- Datum: x along a drive belt, y across from the line through its pulleys' centres, z off the plate that carries them.
- The part locks the belt's teeth to a slide, and carries the slide's home flag.
- Belt: 3 mm pitch, teeth 1.2 mm high pointing toward y 0 from y −9.17; edges at z 6.5 and 21.5.
- Clamp behind the belt: 24 mm long, with a land at y −9.17 above z 21.8, and M3 threads at x ±3.5, z 24.5.
- Flag: 1.5 mm sheet, held by the same screws; its inner face must lie at y −0.05 to run centrally in the sensor's slot.
- Sensor, passed at the end of travel: side at y −4.8, top at z 15.
- Slide above: underside at z 28.
- Pull: 209 N at worst.
- Four per machine, 800 a year.

Teeth should carry the pull, not friction. Of nine grooves, 2 mm wide and 1.2 deep at 3 mm pitch, the seven whole ones share 209 N at 30 N a tooth. They are cut in a second set-up on a piece of 6061 bar, 24 mm long like the clamp.

That length is eight pitches, so a tooth also lies across each end of the jaw, at x ±12. The outer two grooves, half open at the jaw's ends, make room for these and aren't counted for the pull. With the seven alone, about 1 mm of each end tooth would be caught against the solid face, 1.2 mm too high, and keep the jaw off the clamp.

The sensor gives the section its step. Beside it the jaw may only reach y −5.6, which leaves 0.8 mm to the sensor and 2.4 mm of metal behind the grooves. From z 20 up, 5 mm above the sensor, it widens to y −0.05 and offers the flag its face. The screws run through this thick part, straight into the clamp.

With every tooth in a groove, both pieces meet on the land at y −9.17, so tightening closes metal on metal around the belt. The top stops at z 27.5. That half millimetre under the slide lets the jaw settle on the clamp alone.

The part in CadQuery (millimetres):

```python
"""Belt jaw. Its grooves take the belt's teeth."""

import cadquery as cq

SHEET = 1.5
BELT_PITCH = 3
TOOTH_H = 1.2
PULLEY_R = 9.17
CLAMP_L = 24
CLAMP_TOP = 28
JAW_SCREW = (3.5, 24.5)
SENSOR_Y = 0.7
CLEAR = {3: 3.4, 4: 4.5, 5: 5.5, 6: 6.6, 10: 11}
BOTH = (-1, 1)

JAW_SCREWS = [(s * JAW_SCREW[0], JAW_SCREW[1]) for s in BOTH]
FLAG_Y = SENSOR_Y - SHEET / 2

top = CLAMP_TOP - 0.5
body = (
    cq.Workplane("YZ", origin=(-CLAMP_L / 2, 0, 0))
    .polyline([(-PULLEY_R, 6), (-5.6, 6), (-5.6, 20), (FLAG_Y, 20), (FLAG_Y, top), (-PULLEY_R, top)])
    .close()
    .extrude(CLAMP_L)
)
grooves = (
    cq.Workplane("XZ", origin=(0, -PULLEY_R, 0))
    .pushPoints([(k * BELT_PITCH, 12) for k in range(-4, 5)])  # the outer two are half open, for the teeth across the ends
    .slot2D(19.6, 2, 90)
    .extrude(-TOOTH_H)
)
screws = (
    cq.Workplane("XZ", origin=(0, FLAG_Y, 0))
    .pushPoints(JAW_SCREWS)
    .circle(CLEAR[3] / 2)
    .extrude(11)
)

result = body.cut(grooves).cut(screws)
```
